The control cabinet of a travelling foundry robot needs a bottom that carries it on its plinth and lets the cables out.

- The cabinet's sheet-steel shell is 341 deep and 566 wide inside, and is joined to the floor along its back and sides. Its back wall is 2 thick.
- Plinth flanges lie underneath, with M8 screws at 60 and 285 from the back wall's outer face, 252 either side of the middle.
- A bought cable entry plate, 100 × 250, sits on top, centred 260 from the back. It has M4 screws at 82 × 200, and its cables fill a field of 41 × 203.
- The loaded cabinet weighs about 90 kg and is braked at up to 4.5 m/s².
- No room for nuts under the cable entry.
- 20 a year.

What settles the thickness is the thread, not the weight. With no nuts under the cable entry, its M4 screws must hold in the floor itself. In 4 mm plate they get 4 / 0.7 = 5.7 turns; a 2 mm sheet would give fewer than three.

So it is a flat S235 plate, laser-cut to 341 × 566 with corners of 4 to follow the shell's bends, and then welded in. Four 9 mm holes take the plinth's screws. In a hard stop the cabinet pushes with 90 × 4.5 = 405 N. If that acts half a metre up, it lifts one pair of screws with about 900 N, before the cabinet's own weight helps.

The cable opening is 60 × 220, larger than the cables' field all round, yet it leaves 11 mm of plate between its long edges and the M4 threads' centres. Its corners have a radius of 15.

The model, in OpenSCAD:

```openscad
// Cabinet floor.

$fn = 96;

CLEAR_8 = 9;
CABINET_HOLE = [1660, 0];
CABLE_WAY = [60, 220];
ENTRY_SCREWS = grid([-41, 41], [-100, 100]);
CABINET_X = 1400;
CABINET_D = 345;
CABINET_W = 570;
CABINET_T = 2;
PLINTH_T = 4;
PLINTH_SCREW_X = [60, 285];
PLINTH_SCREW_SET = 31;
FLOOR_T = 4;

FLOOR_SCREWS = grid(PLINTH_SCREW_X, across(CABINET_W - PLINTH_T - 2 * PLINTH_SCREW_SET));

function grid(xs, ys) = [for (x = xs, y = ys) [x, y]];

function across(w) = [-w / 2, w / 2];

module holes(places, d) {
    for (p = places)
        translate(p) circle(d = d);
}

module rounded_rectangle(size, r) {
    offset(r = r)
        square([size[0] - 2 * r, size[1] - 2 * r], center = true);
}

linear_extrude(height = FLOOR_T)
    difference() {
        translate([CABINET_D / 2, 0])
            rounded_rectangle([CABINET_D - 2 * CABINET_T, CABINET_W - 2 * CABINET_T], 4);
        translate([CABINET_HOLE[0] - CABINET_X, CABINET_HOLE[1]]) {
            rounded_rectangle(CABLE_WAY, 15);
            holes(ENTRY_SCREWS, 4);
        }
        holes(FLOOR_SCREWS, CLEAR_8);
    }
```
